We need a fixed hollow shaft that stands upright in a robot's shoulder and keeps a belt pulley from turning.

From its lower end: a slit clamp hub, bore 20 with two opposite 5 mm keyways, holds it from 0 to 33 mm. From 54 to 106 mm it passes a gear's input shaft of 21 mm bore, which spins at 2,760 rpm. A ball bearing of 20 mm bore sits at 108.5 to 115.5. The aluminium pulley's hub, also with two opposite 5 mm keyways, is shrunk on from there to 135, where the shaft ends.

Eight cables and tubes, 12 mm across as a bundle, run up the middle in a thin plastic sleeve and twist by 75° each way. The worst torque is 119 N m, reversing. The place is dry and clean, and rust can't be allowed. Build rate: 300 robots a year, one shaft in each.

Bearing and gear hold the outside to 20 mm, and the bundle with its sleeve wants a 14 mm bore. That leaves a 3 mm wall for 119 N m.

The polar moment is π/32 × (20⁴ − 14⁴) = 11,900 mm⁴, so the plain section sees 100 MPa of shear. Under the keyways I estimate 190 MPa. This calls for a strong stainless steel: 420, from bar that is already quenched and tempered, so nothing distorts after machining.

The keyways are only 1.6 mm deep and leave 1.4 mm of wall. Two opposite keys at each end, 5 × 16 mm, share the torque. If clamp and shrink fit carried nothing, each key would bear 119 / (2 × 0.010) = 5,950 N.

The shaft is turned and drilled through, slotted on the mill, then ground to 20 mm. One plain diameter over all 135 mm serves clamp, bearing and pulley.

The part in FreeCAD (millimetres):

```python
"""Shoulder shaft. From bar as sold, quenched and tempered; ground to size. With turn and reach both at their peak it bears 119 N m: 100 MPa of shear, and 190 under the keyways."""

import FreeCAD as App
import Part
from FreeCAD import Vector

EDGE = 0.5
SHOULDER_KEY = (5, 16)
CRADLE_Z = 671
HOLDER_L = 28
SHOULDER_SHAFT_Z, SHOULDER_SHAFT_TOP, SHOULDER_D, SHOULDER_BORE = CRADLE_Z - HOLDER_L, 778, 20, 14
SHOULDER_KEY_Z, HOLDER_KEY_Z, SHOULDER_KEY_DEEP = 768, 657, 1.6  # two keys at each end, set shallow in the hollow shaft


def keyseat(shaft, key, z, deep, angles=(0,)):
    """Closed keyways in a shaft that stands along z."""
    wide, long = key
    x, y, h = shaft / 2 - deep, wide / 2, (long - wide) / 2
    a, b = Vector(x, -y, z - h), Vector(x, -y, z + h)
    c, d = Vector(x, y, z + h), Vector(x, y, z - h)
    slot = Part.Wire([
        Part.LineSegment(a, b).toShape(),
        Part.Arc(b, Vector(x, 0, z + long / 2), c).toShape(),
        Part.LineSegment(c, d).toShape(),
        Part.Arc(d, Vector(x, 0, z - long / 2), a).toShape(),
    ])
    seat = Part.Face(slot).extrude(Vector(wide, 0, 0))
    return [seat.rotated(Vector(0, 0, 0), Vector(0, 0, 1), angle) for angle in angles]


SHOULDER_SHAFT_L = SHOULDER_SHAFT_TOP - SHOULDER_SHAFT_Z

shaft = Part.makeCylinder(SHOULDER_D / 2, SHOULDER_SHAFT_L)
shaft = shaft.cut(Part.makeCylinder(SHOULDER_BORE / 2, SHOULDER_SHAFT_L))
# Every outside corner has a lead-in.
shaft = shaft.makeChamfer(EDGE, [e for e in shaft.Edges if isinstance(e.Curve, Part.Circle)])
for z in (HOLDER_KEY_Z, SHOULDER_KEY_Z):
    for seat in keyseat(SHOULDER_D, SHOULDER_KEY, z - SHOULDER_SHAFT_Z, SHOULDER_KEY_DEEP, (0, 180)):
        shaft = shaft.cut(seat)

result = shaft
Part.show(result)
```
